- Sealed housing of a sewer crawler's zoom camera; it tilts 112 degrees each way in a fork.
- Datum: the tilt axis at mid-width; x forward, y along the axis, z up.
- Fork: 79 mm between cheeks, floor at x = -66 with 6.5 mm corners.
- Trunnions from both sides: 14 mm to y = 32.5, then 13 mm with an O-ring to y = 27.5, and a forward-facing flat at y = 35.5. They turn the pod with up to 1.5 N m.
- Camera: 42 x 44, x = -48 to 12, sockets on its left to y = 25.5, 4 W. Its plate is screwed at x = 12, (±12, ±37), M2.5.
- Face: joins at x = 22; a 110 mm disc cut to 77 wide. M2.5 screws at y ±35.5, z ±14 and ±38, and at y ±10, z ±51. Lamp bores of 19.5 mm open at (±17, ±38).
- Home magnet 4 x 2 in the right side at x = -21.
- 5 m of water; 0.6 bar inside. 200 yearly.

The pod has to swing inside its fork, so its back is a cylinder of 63 mm radius about the tilt axis, 3 mm off the fork's floor. The sides are 77 mm apart, 1 mm off each cheek, and 2 mm chamfers at the back pass the fork's round corners.

I mill it from solid aluminium on six sides, which carries the camera's heat to the water. Six slots 2.5 mm deep above and below add surface. Both trunnion bores are reamed in line, stepped 14 to 13 mm with lead-ins, so that the O-rings go in uncut.

The side walls are 11.5 mm thick to hold the trunnions. A set screw from the front meets each flat, and the face then covers it.

The camera's room has a stepped floor: deeper in the middle, shallower above and below, where the deeper floor would cut through the round back. The face's O-ring groove bulges round the lamp bores and stays inside all twelve screws.

The model, in build123d:

```python
"""Pod."""

import math
from functools import cache
from build123d import *

PITCH = {2: 0.4, 2.5: 0.45, 3: 0.5, 4: 0.7, 5: 0.8, 6: 1.0, 8: 1.25}  # ISO metric coarse
CLEAR = {2: 2.4, 2.5: 2.9, 3: 3.4, 4: 4.5, 5: 5.5, 6: 6.6, 8: 9}  # ISO 273 medium
GROOVE = {1: (1.4, 0.75), 1.5: (2, 1.15), 2: (2.6, 1.55)}  # O-ring cord: groove width, depth
TILT_HOME = -21
TRUNNION_NOSE = 13
TRUNNION_SEAT = 14
TRUNNION_STEP = 32.5
RING_LEAD_IN = 0.4
POD_Y = 38.5
POD_Z = 38
POD_BACK_R = 63
POD_R = 55
POD_FLANGE = 3
POD_FRONT = 22
POD_BACK_EDGE = 2  # the chamfers of the pod's back clear the round corners of the fork's throat
POD_ROOM, POD_RECESS, POD_NOOK = (-50, 27, 32), (12, 29, 46), (-55, 27, 22)  # floor, half width, half height or radius
POD_RIBS, RIB_PITCH, TRUNNION_SCREW_Y = 6, 9, 35.5
FACE_SCREWS = [(k * 35.5, z) for k in (-1, 1) for z in (-38, -14, 14, 38)] + [(y, z) for y in (-10, 10) for z in (-51, 51)]
FACE_LEDS = [(y, z) for y in (-17, 17) for z in (-38, 38)]
LED_GLASS = (16, 3)
CAMERA_PLATE_SCREWS = [(y, z) for y in (-12, 12) for z in (-37, 37)]
X, Y, Z = Vector(1, 0, 0), Vector(0, 1, 0), Vector(0, 0, 1)
WAY = {"x": X, "y": Y, "z": Z}
CUT, KEEP = Mode.SUBTRACT, Mode.INTERSECT
DOWN = (Align.CENTER, Align.CENTER, Align.MAX)


def across(axis, at):
    return {"x": Plane.YZ.offset(at), "y": Plane.XZ.offset(-at), "z": Plane.XY.offset(at)}[axis]


def prism(sketch, axis, start, end, mode=Mode.ADD):
    extrude(across(axis, min(start, end)) * sketch, amount=abs(end - start), dir=WAY[axis], mode=mode)


def outline(points, radius=0):
    with BuildSketch() as shape:
        area = sum(a[0] * b[1] - a[1] * b[0] for a, b in zip(points, [*points[1:], points[0]]))
        Polygon(*(points if area > 0 else points[::-1]), align=None)
        if radius:
            fillet(shape.vertices(), radius)
    return shape.sketch


def panel(u0, u1, v0, v1, radius=0):
    return outline([(u0, v0), (u1, v0), (u1, v1), (u0, v1)], radius)


def symmetric(half, radius=0):
    return outline([*half, *((-u, v) for u, v in half[::-1])], radius)


def discs(points, d):
    with BuildSketch() as shape:
        with Locations(*points):
            Circle(d / 2)
    return shape.sketch


def slot(a, b, width):
    with BuildSketch() as shape:
        with Locations(((a[0] + b[0]) / 2, (a[1] + b[1]) / 2)):
            SlotCenterToCenter(math.dist(a, b), width, rotation=math.degrees(math.atan2(b[1] - a[1], b[0] - a[0])))
    return shape.sketch


def corners(sketch):
    """The sketch's vertices at which two edges meet at an angle."""
    found = []
    for v in sketch.vertices():
        ways = [e % end for e in sketch.edges() for end in (0, 1) if (e @ end - Vector(v)).length < 1e-5]
        if len(ways) == 2 and ways[0].cross(ways[1]).length > 0.02:
            found.append(v)
    return found


def blend(parts, radius, less=(), within=None):
    """Sketches joined, others taken away, and every corner rounded."""
    with BuildSketch() as shape:
        for part in parts:
            add(part)
        for part in less:
            add(part, mode=CUT)
        if within:
            add(within, mode=KEEP)
        if radius:
            fillet(corners(shape.sketch_local), radius)
    return shape.sketch


def grown(sketch, amount):
    return Sketch([Face(sketch.face().outer_wire().offset_2d(amount))])


def spots(axis, points, at, out=1):
    """Places on a face, each with its z pointing out of that face."""
    plane = across(axis, at)
    return [Location(Plane(plane.from_local_coords(p), x_dir=plane.x_dir, z_dir=WAY[axis] * out)) for p in points]


def drill(places, d, depth):
    with Locations(*places):
        Cylinder(d / 2, depth, align=DOWN, mode=CUT)


def mouth(places, d, size):
    """A 45 degree lead-in at a bore of diameter d."""
    with Locations(*places):
        Cone(d / 2, d / 2 + size, size, align=DOWN, mode=CUT)


def seat(places, d, depth):
    drill(places, d, depth)
    mouth(places, d, 0.5)


def tap(places, d, depth):
    drill(places, d, depth)
    drill(places, d - PITCH[d], depth + 2 * PITCH[d])


def groove(line, axis, at, out, cord):
    """An O-ring's groove in a face, along the outline of the sketch."""
    width, depth = GROOVE[cord]
    prism(blend([grown(line, width / 2)], 0, less=[grown(line, -width / 2)]), axis, at, at - out * depth, CUT)


def gland_bore(glass, cord):
    """The bore that squeezes an O-ring on the rim of a glass."""
    return glass + 2 * GROOVE[cord][1]


def edges_at(builder, axis, at):
    """The outer edges of the largest flat face at that place."""
    faces = [f for f in builder.faces().filter_by(across(axis, at)) if abs(f.center().dot(WAY[axis]) - at) < 1e-4]
    return max(faces, key=lambda f: f.area).outer_wire().edges()


def face_outline(half, r, corner=0):
    return blend([discs([(0, 0)], 2 * r)], corner, within=panel(-half, half, -r - 1, r + 1))


def pod_seal_line():
    """It passes outside the bores of the four LEDs."""
    return blend([face_outline(POD_RECESS[1] + 2.4, POD_RECESS[2] + 2.4), discs(FACE_LEDS, gland_bore(LED_GLASS[0], 1.5) + 3.5)], 4.5)


@cache
def make_pod():
    with BuildPart() as pod:
        prism(symmetric([(POD_Y - 8, -POD_Z), (POD_Y, 8 - POD_Z), (POD_Y, POD_Z - 8), (POD_Y - 8, POD_Z)]), "x", -POD_BACK_R, POD_FLANGE)
        prism(discs([(0, 0)], 2 * POD_BACK_R), "y", -POD_Y, POD_Y, KEEP)
        chamfer([e for s in (1, -1) for e in edges_at(pod, "y", s * POD_Y).filter_by(GeomType.CIRCLE)], POD_BACK_EDGE)
        ribs = [(k - (POD_RIBS - 1) / 2) * RIB_PITCH for k in range(POD_RIBS)]
        for s in (1, -1):
            for y in ribs:
                prism(slot((-70, y), (-8, y), 5.2), "z", s * (POD_Z - 2.5), s * POD_Z, CUT)
        prism(face_outline(POD_Y, POD_R), "x", POD_FLANGE, POD_FRONT)
        for floor, y, z in (POD_ROOM, POD_NOOK):
            prism(panel(-y, y, -z, z, 8.5), "x", floor, POD_FRONT, CUT)
        prism(face_outline(*POD_RECESS[1:], 6.5), "x", POD_RECESS[0], POD_FRONT, CUT)
        groove(pod_seal_line(), "x", POD_FRONT, 1, 1.5)
        tap(spots("x", FACE_SCREWS, POD_FRONT), 2.5, 6)
        tap(spots("x", CAMERA_PLATE_SCREWS, POD_RECESS[0]), 2.5, 5)
        for s in (1, -1):
            side, shoulder = spots("y", [(0, 0)], s * POD_Y, s), TRUNNION_STEP - 0.3
            seat(side, TRUNNION_SEAT, POD_Y - shoulder)
            drill(side, TRUNNION_NOSE, POD_Y - POD_ROOM[1])
            mouth(spots("y", [(0, 0)], s * shoulder, s), TRUNNION_NOSE, RING_LEAD_IN)
            drill(spots("x", [(s * TRUNNION_SCREW_Y, 0)], POD_FRONT), 3, POD_FRONT - 5)
            drill(spots("x", [(s * TRUNNION_SCREW_Y, 0)], POD_FRONT), CLEAR[3], POD_FRONT - 16)
        drill(spots("y", [(TILT_HOME, 0)], -POD_Y, -1), 4, 2)
    return pod.part


result = make_pod()
```
